Joins a gearbox to the half shaft of a driven wheel. Datum: the gearbox's mounting face, distances outward along the shaft.

- Gearbox shaft: 14 mm, ends at 26 mm; key 5 × 5 × 20, standing 2 mm proud.
- Half shaft: 14 mm, starts at 28 mm, steps up to 20 mm diameter at 53.5 mm; key 5 × 5 × 22, also 2 mm proud.
- The gearbox's pilot reaches to 3 mm.
- All this lies in a housing bore of 42 mm, closed once assembled, so nothing can be tightened there later.
- Torque: 30 N m continuous, 60 N m peak, both ways.
- 120 a year.

The keys decide the material. At 60 N m the force at the 7 mm shaft radius is 8.6 kN. The shorter key has 15 mm of straight flank standing 2 mm proud, so the keyway's side sees 8,570/30 = 286 MPa. Mild steel would yield, so I turn the sleeve from hardened and tempered 42CrMo4.

It is 48 mm long and lies from 5 to 53 mm. That covers 21 mm of the gearbox shaft and 25 mm of the half shaft. The pilot and the shaft's step trap it with 2.5 mm of float, so it needs no set screw that could work loose out of reach.

The outside is 32 mm: 6.7 mm of steel remains over the keyway, and 5 mm of air all round in the housing. The bore is reamed to 14.02 mm, and one keyway is broached right through, which keeps both keys in line.

The model, in build123d:

```python
"""Coupling. z = 0 is its end at the gearbox, 5 mm out from the mounting face; z points outward along the shaft."""

from functools import cache
from build123d import *

SHAFT_D = 14
SMALL_KEY = (5, 22, 3, 2.3)
COUPLING_D = 32
COUPLING_L = 48


def outline(points):
    """A face through (x, y) corners; a third number rounds the corner."""
    face = Face(Wire.make_polygon([p[:2] for p in points]))
    for x, y, r in (p for p in points if len(p) > 2):
        face = face.fillet_2d(r, [face.vertices().sort_by_distance((x, y, 0))[0]])
    return face if face.normal_at().Z > 0 else -face


def chamfered(profile):
    """A turned profile of (diameter, z) corners as (radius, z); a third number chamfers the corner."""
    points, out = [Vector(p[0] / 2, p[1]) for p in profile], []
    for k, p in enumerate(points):
        near = (points[k - 1], points[(k + 1) % len(points)])
        out += [p + (q - p).normalized() * profile[k][2] for q in near] if len(profile[k]) > 2 else [p]
    return [(round(p.X, 4), round(p.Y, 4)) for p in out]


def turned(profile):
    """The half section of a round piece about z."""
    return Plane.XZ * outline(chamfered(profile))


def keyway(d, key, low, high):
    """A broached keyway on +x in a bore of d."""
    with Locations((0, 0, low)):
        Box(d / 2 + key[3], key[0], high - low, align=(Align.MIN, Align.CENTER, Align.MIN), mode=Mode.SUBTRACT)


COUPLING = [(SHAFT_D + 0.02, 0, 0.5), (COUPLING_D, 0, 1), (COUPLING_D, COUPLING_L, 1), (SHAFT_D + 0.02, COUPLING_L, 0.5)]


@cache
def make_coupling():
    with BuildPart() as sleeve:
        revolve(turned(COUPLING))
        keyway(SHAFT_D, SMALL_KEY, 0, COUPLING_L)
    return sleeve.part


result = make_coupling()
```
